Someone pulling a fan module out of a running server holds it by this end piece. Origin at the fan's centre; the module is pulled toward −x, and its release pad is on the +z side.

- It snaps over two side plates whose outer faces are at y ±21.7 and whose ends are at x −30.8. Each has two studs, 3.6 mm in diameter and 1.2 mm high, at x −28.3, z ±25, ramped toward −x.
- A rail on one plate starts at x −23.5, near z 30.
- The plates reach from z −30 to 32.5.
- Release pad: up to 20.4 mm wide, centred on y −2.5, ending at x −31. A finger pushes it about 4 mm toward the fan from z 32.5.
- Fan shroud: 31 mm radius round the y axis, between 60 mm square flanges that begin at y ±15.
- The thumb opposes that finger and pulls with up to 30 N.
- Air must not flow back past this end. UL 94 V-0.
- 200,000 a year.

The cap must spring over studs and take a hard pull, so it is moulded in PC-ABS V0, which is tough and not brittle at a snap.

A 1.5 mm wall covers the module's end against backflow, apart from two notches. A 1.4 mm flap lies over each plate, with 3.9 mm holes that drop over the studs. The flaps stand 0.1 mm off the plates and end at x −24, before the rail. Slides form their holes.

The finger notch is 20.5 mm wide and 10 mm deep, so a finger can follow the pad over its full travel. Below it a thumb notch, 20.5 mm wide and 15 mm high, opens to the lower edge. Its 1.5 mm wall gives the thumb something to pinch against. The wall stands in until it is 0.4 mm off the shroud, which makes the notch about 5 mm deep at its upper end.

That wall's free edge is the weak place, and it sets the notch's height. If the thumb pulls 30 N alone, I estimate about 40 MPa for a notch 18 mm high with a 1.2 mm wall, over my 35 MPa limit though under yield. The shroud would leave that notch only 3.5 mm deep at its upper end. With the lower notch and the thicker wall, the wall and the end wall together have about 1.5 times the section modulus: 40 / 1.5 = 27 MPa, within the limit.

CAD program (OpenSCAD, mm):

```openscad
// Cap.

$fn = 96;

DRAFT = 0.6;
LEAN = tan(DRAFT);
FAN = 60;
DEPTH = 38;
HOLE_PITCH = 50;
SHROUD_R = 31;
STANDOFF = 0.5;
PLATE = 2.2;
INNER = DEPTH / 2 + STANDOFF;
FACE = INNER + PLATE;
BOTTOM = -FAN / 2;
TOP = 32.5;
STUD_X = -28.3;
LATCH_Y = -2.5;
CAP_X = -32.5;
CAP_T = 1.5;
FLAP_T = 1.4;
CAP_PLAY = 0.1;
EAR_X = -24;
EAR_Z = 20;
EAR_TOP = 31.3;
EAR_R = 2;
FLAP_X = -28.8;
FLAP_Z = 14.5;
CAP_HOLE = 3.9;
// the finger notch clears the pad over its whole travel
FINGER_W = 20.5;
FINGER_DEPTH = 10;
FINGER_R = 6;
// the thumb's notch, with a wall to pinch against the pad; a higher notch leaves the wall too shallow for 30 N
THUMB_DEPTH = 15;
THUMB_WALL = 1.5;
THUMB_IN = 5;
THUMB_LEAN = tan(1);
CHAMFER = 0.4;
FILLET = 0.5;
EPS = 0.01;

inner = FACE + CAP_PLAY;
outer = inner + FLAP_T;

// A rounded block along +x, centred on the latch, whose corner radius goes from r1 to r2.
module notch(z, depth, from, to, r1, r2) {
    translate([CAP_X + from, LATCH_Y, z])
        rotate([90, 0, 90])
            hull()
                for (i = [-1, 1], j = [-1, 1])
                    translate([i * (FINGER_W / 2 - FINGER_R), j * (depth - FINGER_R), 0])
                        cylinder(h = to - from, r1 = r1, r2 = r2);
}

// The chamfer around a notch on the cap's outside.
module notch_chamfer(z, depth) {
    notch(z, depth, -EPS, 2 * CHAMFER, FINGER_R + CHAMFER + EPS, FINGER_R - CHAMFER);
}

// The room for the thumb, open to the cap's lower edge; with a wall, that wall's outside.
module thumb_notch(wall = 0, over = 0) {
    r = FINGER_R + wall;
    notch(BOTTOM, THUMB_DEPTH, -over, THUMB_IN + over,
          r + over * THUMB_LEAN, r - (THUMB_IN + over) * THUMB_LEAN);
}

// it stands in as far as the fan's shroud allows
module thumb_wall() {
    difference() {
        intersection() {
            thumb_notch(THUMB_WALL);
            translate([CAP_X + CAP_T - EPS, -FACE, BOTTOM])
                cube([-(CAP_X + CAP_T), 2 * FACE, -BOTTOM]);
        }
        rotate([90, 0, 0])
            cylinder(h = DEPTH, r = SHROUD_R + 0.4, center = true, $fn = 360);
    }
}

module flap_outline() {
    x = CAP_X + CAP_T - EPS;
    difference() {
        hull() {
            translate([x, BOTTOM])
                square([1, EAR_TOP - BOTTOM]);
            for (z = [BOTTOM + EAR_R, EAR_TOP - EAR_R])
                translate([EAR_X - EAR_R, z])
                    circle(r = EAR_R);
        }
        polygon([
            [EAR_X + 1, -EAR_Z], [EAR_X, -EAR_Z], [FLAP_X, -FLAP_Z],
            [FLAP_X, FLAP_Z], [EAR_X, EAR_Z], [EAR_X + 1, EAR_Z]
        ]);
        for (z = [-HOLE_PITCH / 2, HOLE_PITCH / 2])
            translate([STUD_X, z])
                circle(d = CAP_HOLE);
    }
}

// The flap's section with its fillet to the cap;
// the room between the flaps widens by the draft away from the cap.
module flap_section() {
    offset(r = -FILLET)
        offset(delta = FILLET)
            polygon([
                [CAP_X, -outer],
                [0, -outer],
                [0, -inner + LEAN * (CAP_X + CAP_T)],
                [CAP_X + CAP_T, -inner],
                [CAP_X + CAP_T, -inner + 2 * FILLET],
                [CAP_X, -inner + 2 * FILLET]
            ]);
}

module flap() {
    intersection() {
        translate([0, -inner + 2, 0])
            rotate([90, 0, 0])
                linear_extrude(FLAP_T + 4)
                    flap_outline();
        translate([0, 0, BOTTOM - 1])
            linear_extrude(TOP - BOTTOM + 2)
                flap_section();
    }
}

module finger_notch() {
    notch(TOP, FINGER_DEPTH, -EPS, CAP_T + EPS, FINGER_R, FINGER_R);
    notch_chamfer(TOP, FINGER_DEPTH);
}

module plate() {
    hull() {
        translate([CAP_X + CHAMFER, -outer, BOTTOM])
            cube([CAP_T - CHAMFER, 2 * outer, TOP - BOTTOM]);
        translate([CAP_X, -outer + CHAMFER, BOTTOM + CHAMFER])
            cube([CAP_T, 2 * (outer - CHAMFER), TOP - BOTTOM - 2 * CHAMFER]);
    }
}

difference() {
    union() {
        difference() {
            plate();
            finger_notch();
        }
        flap();
        mirror([0, 1, 0])
            flap();
        thumb_wall();
    }
    thumb_notch(over = EPS);
    notch_chamfer(BOTTOM, THUMB_DEPTH);
}
```
